Between the spinning impeller and the iron casing of a heating pump, a replaceable ring has to limit the leak back to the inlet and take the wear. Please design it for 3,000 pumps a year, one in each.

Measure from the ring's rear face, forward along the shaft. The casing offers a recess of 98.00 mm diameter, 11.5 mm deep, ending at a shoulder that opens to 79 mm. The ring goes in from behind and must stay put without screws. The impeller's bronze eye ring, 89.0 mm across, then enters from behind as well and reaches 10 mm in. It turns at 1,750 rpm.

Keep the running clearance between 0.25 and 0.5 mm on diameter once the ring is fitted. The pressure difference across it is about 0.7 bar. The water is between 5 and 105 °C.

A plain ring that must be round inside and out is best turned from tube, with seat and bore cut in one chucking. CuSn12 bronze doesn't rust, so the narrow gap stays open while the pump stands.

The outside is 98.08 mm, a press fit of 0.08 mm. Bronze grows more than iron: from 20 to 105 °C the grip gains 98 × 7×10⁻⁶ × 85 = 0.06 mm. At 5 °C it loses only 0.01 mm.

The bore is turned to 89.4 mm, 0.4 mm over the eye ring. Pressing in closes it by about 0.08 mm at most, which leaves 0.32 mm at 20 °C. At 105 °C the bronze eye ring has grown about 0.06 mm more than the bore, which the iron holds back. That leaves 0.26 mm, inside the limits with only 0.01 mm to spare. So the tolerances may only add clearance: the bore is held between 89.40 and 89.44 mm, and the outside between 98.06 and 98.08 mm. The wall is 4.3 mm.

Both lead-ins follow the order of fitting. The front of the outside tapers by 0.4 mm over 1.2 mm to start the press fit, and the rear of the bore has a 0.8 mm chamfer that guides the impeller in.

CAD program (build123d, mm):

```python
"""Wear ring."""

from build123d import *

EYE_RING_D = 89
WEAR_RING_D = 98
WEAR_RING_L = 11.5
WEAR_RING_TIGHT = 0.08
EYE_PLAY = 0.4


def outline(points, plane=Plane.XY):
    """A closed sketch through (u, v) corners; a third number rounds that corner."""
    with BuildSketch(plane) as sketch:
        Polygon(*[p[:2] for p in points], align=None)
        for u, v, radius in (p for p in points if len(p) == 3):
            fillet(sketch.vertices().sort_by_distance((u, v, 0))[0], radius)
    return sketch.sketch


bore = (EYE_RING_D + EYE_PLAY) / 2
rim = (WEAR_RING_D + WEAR_RING_TIGHT) / 2    # pressed into the casing
with BuildPart() as ring:
    revolve(outline([(0, bore + 0.8), (0.8, bore), (WEAR_RING_L, bore), (WEAR_RING_L, rim - 0.4), (WEAR_RING_L - 1.2, rim), (0, rim)]), Axis.X)

result = ring.part
```
